- One of a pair of fixed supports on which planks are stacked and then pushed along.
- It stands on a flat beam top, 120 mm wide. Planks must lie 100 mm above that.
- Datum: the part's outer end. The first plank's edge is set down at 5 mm; the stack is later pushed 375 mm inward. Planks are 210 to 320 mm wide.
- The beam ends 945 mm from the datum.
- Two upright ribs, 12 mm thick and 95 mm high, brace its back at 360 and 750 mm.
- Load: up to 2.1 kN from six planks, sliding with each push.
- Oil and zinc dust; operators look across the station at the stack.
- 24 a year.

A pushed stack of the widest planks ends 700 mm from the outer end, so the rest is made 930 mm long, just inside the beam's end.

It is a channel of 4 mm S235, laser cut and folded, with its web upright. The web sets the height of 100 mm. One 64 mm flange carries the planks and the other lies on the beam for welding. The folded edge at the back is round, with no cut edge along it to scrape the zinc.

If 2.1 kN spreads evenly over the flange's width and a 210 mm plank, the flange root sees 2,100 x 28 / 560 mm³ = 105 MPa. A 44 mm hole at mid-length lets the operator see through the web, which has no slots to lighten it. A slot of 170 x 24 mm from 90 to 260 mm would leave 85 mm of web under a 210 mm plank set down at 5 mm; carrying the load alone, that web would see 2,100 x 34 / 227 mm³ = 315 MPa, and S235 yields at 235 MPa. Another from 740 to 910 mm would lie across the rib at 750 mm and take 24 mm out of its weld. Without slots the web sees 2,100 x 34 / 560 mm³ = 128 MPa, and 161 MPa where the 44 mm hole is under the plank. Cut edges are broken by 0.3 mm, and the rest is painted.

The model, in build123d:

```python
"""Stack rest. z runs inward along it from mid-length, so its outer end is at z = -465; -x is up, and the web's back is at y = 0."""

from collections import defaultdict, namedtuple
from build123d import *

COLUMN_TOP = 1685
HEAD_PLATE_T = 20
BEAM_FLANGE_T = 15
BEAM = 200
BEAM_LOW = COLUMN_TOP + HEAD_PLATE_T + BEAM_FLANGE_T
BEAM_TOP = BEAM_LOW + BEAM
Rail = namedtuple("Rail", "w h waist pitch hole head sink top gap block_w block_l steel_l bolts bolts_along thread deep")
RAIL_30 = Rail(28, 26, 20.5, 80, 9, 14, 12, 45, 6, 60, 97.4, 70, 40, 40, 8, 10)
SHIM_T = 2  # shims are ground or changed at fitting
GROUND = 0.5  # what the wheel takes off a face
SEAT_T = 12 - GROUND
RAM_D = 100
CARRIAGE_T = 20 - 2 * GROUND
SADDLE_LOW = BEAM_TOP + SEAT_T + RAIL_30.top + SHIM_T
SHELF_W = 178
TRAY_W = 100
Z_BRACKET_W, Z_BRACKET_T, MAST_T = 112, 6, 5
ARM_T = 8
ARM_DROP = 95
ARM_REACH = 348
MAST_W = 78
RISER_W = 100
RISER_D = 50
DUCT_T = 1.5
LID_LIP = 20
STAY_L = 210
STAY_T = 6
FLOOR_DUCT_W = 125
FLOOR_DUCT_H = 100
CHANNEL_W = 85
CHANNEL_H = 40
BRACKET_OUT = 38
FLAG_LOW = 1885
FLAG_T = 5
ROLLER_Z = 745
CONVEYOR_X = -347.5
LANE_W = 475
FRAME_W = 40
FRAME_H = 100
FRAME_WALL = 3
FRAME_TOP = 770
FRAME_X = (CONVEYOR_X - (LANE_W + FRAME_W) / 2, CONVEYOR_X + (LANE_W + FRAME_W) / 2)
FRAME_LOW = FRAME_TOP - FRAME_H
END_STOP_TOP = 873
END_STOP_T = 6
END_STOP_FOOT = 70
COVER_H = 27
COVER_IN = 70
COVER_OUT = 32
SKIRT = 78
SHEET_T = 2
COVER_X = FRAME_X[1] + FRAME_W / 2 - COVER_OUT
SKIRT_X, PAN_Z = COVER_X - COVER_IN - SHEET_T, FRAME_LOW + 2 * FRAME_WALL
PAN_W = FRAME_X[1] - FRAME_W / 2 - SKIRT_X - SHEET_T - 0.5
PAN_H = ROLLER_Z - PAN_Z
CASE_W = 134
CASE_D = 130
GUARD_W = 440
GUARD_OUT = 28
END_GUARD_W = 160
BED_W = 120
BED_H = 35
REST_L = 930
REST_H = 100
EZ = Vector(0, 0, 1)
EDGE_BREAK = 0.3  # on the cut edges, dressed with a flap disc


def beside(line, by):
    """The points of a square-cornered line, moved to its left."""
    points = [Vector(p) for p in line]
    lefts = [EZ.cross((b - a).normalized()) for a, b in zip(points, points[1:])]
    return [p + way * by for p, way in zip(points, [lefts[0], *(a + b for a, b in zip(lefts, lefts[1:])), lefts[-1]])]


Fold = namedtuple("Fold", "line thick")  # the right-hand face of a sheet, corner to corner
FOLDS = {}


def bend_radius(thick):
    return thick if thick <= 6 else 1.5 * thick


def folded_section(piece):
    line, thick = FOLDS[piece]
    right, left = beside(line, 0), beside(line, thick)
    with BuildSketch() as section:
        Polygon(*right, *left[::-1], align=None)
        for k in range(1, len(line) - 1):
            turns_left = (right[k] - right[k - 1]).cross(right[k + 1] - right[k]).Z > 0
            fillet(section.vertices().sort_by_distance(left[k] if turns_left else right[k])[0], bend_radius(thick))
            fillet(section.vertices().sort_by_distance(right[k] if turns_left else left[k])[0], bend_radius(thick) + thick)
    return section.sketch


def cut_edges(part, piece):
    """The cut edges on both faces of a folded sheet: its sharp edges, but for those across its thickness."""
    normals = defaultdict(list)
    for face in part.faces():
        for edge in face.edges():
            normals[edge].append(face.normal_at(edge @ 0.5))
    return [edge for edge, both in normals.items() if both[0].get_angle(both[-1]) > 1 and edge.length > 1.1 * FOLDS[piece].thick]


def channel(w, h, thick, other_h=None):
    return Fold([(-w / 2, h), (-w / 2, 0), (w / 2, 0), (w / 2, other_h or h)], thick)


FOLDS["Switch flag"] = Fold([(-32, 0), (0, 0), (0, SADDLE_LOW + CARRIAGE_T - FLAG_LOW)], FLAG_T)
FOLDS["Chain shelf"] = Fold([(-SHELF_W, 22), (-SHELF_W, 0), (0, 0), (0, 36)], 2)
FOLDS["Chain arm"] = Fold([(0, -ARM_DROP), (0, 0), (-ARM_REACH, 0)], ARM_T)
FOLDS["Lift chain bracket"] = channel(Z_BRACKET_W, 50, Z_BRACKET_T)
FOLDS["Chain mast"] = channel(RAM_D + 8, MAST_W, MAST_T)
FOLDS["Switch bracket"] = Fold([(0, -38), (0, 0), (-BRACKET_OUT, 0)], 3)
FOLDS["Riser duct"] = channel(RISER_W, RISER_D, DUCT_T)
LID_W = RISER_W + 2 * DUCT_T + 0.2
FOLDS["Riser lid"] = channel(LID_W, LID_LIP, DUCT_T)
FOLDS["Duct stay"] = Fold([(0, 70), (0, 0), (STAY_L, 0)], STAY_T)
FOLDS["Floor duct"] = channel(FLOOR_DUCT_W, FLOOR_DUCT_H, DUCT_T)
FOLDS["Floor duct lid"] = channel(FLOOR_DUCT_W + 4 * DUCT_T, LID_LIP, DUCT_T)
FOLDS["Floor channel"] = channel(CHANNEL_W, CHANNEL_H, 3)
FOLDS["Cross channel"] = FOLDS["Floor channel"]
FOLDS["End stop"] = Fold([(0, END_STOP_TOP - FRAME_LOW), (0, 0), (END_STOP_FOOT, 0)], END_STOP_T)
FOLDS["Chain cover"] = Fold([(-COVER_IN, -SKIRT), (-COVER_IN, COVER_H - 2), (0, COVER_H - 2), (0, 0), (COVER_OUT, 0)], 2)
FOLDS["Chain pan"] = FOLDS["Drive pan"] = Fold([(-PAN_W, PAN_H), (-PAN_W, 0), (0, 0)], SHEET_T)
FOLDS["Drive case"] = channel(CASE_W, CASE_D, SHEET_T)
FOLDS["Drive guard"] = channel(GUARD_W, GUARD_OUT - 0.5, SHEET_T)
FOLDS["End guard"] = channel(END_GUARD_W, GUARD_OUT - 0.5, SHEET_T)
FOLDS["Puller bed"] = channel(BED_W, BED_H, 3)
REST_W = 64
FOLDS["Stack rest"] = channel(REST_H, REST_W, 4)
FOLDS["Chain tray"] = channel(TRAY_W, 25, 2)

with BuildPart() as part:
    extrude(folded_section("Stack rest"), amount=REST_L / 2, both=True)
    with BuildSketch(Plane.XZ):  # a sight hole; the web needs the rest of its length to carry the stack
        Circle(22)
    extrude(amount=-4, mode=Mode.SUBTRACT)
    chamfer(cut_edges(part, "Stack rest"), EDGE_BREAK)

result = part.part
```
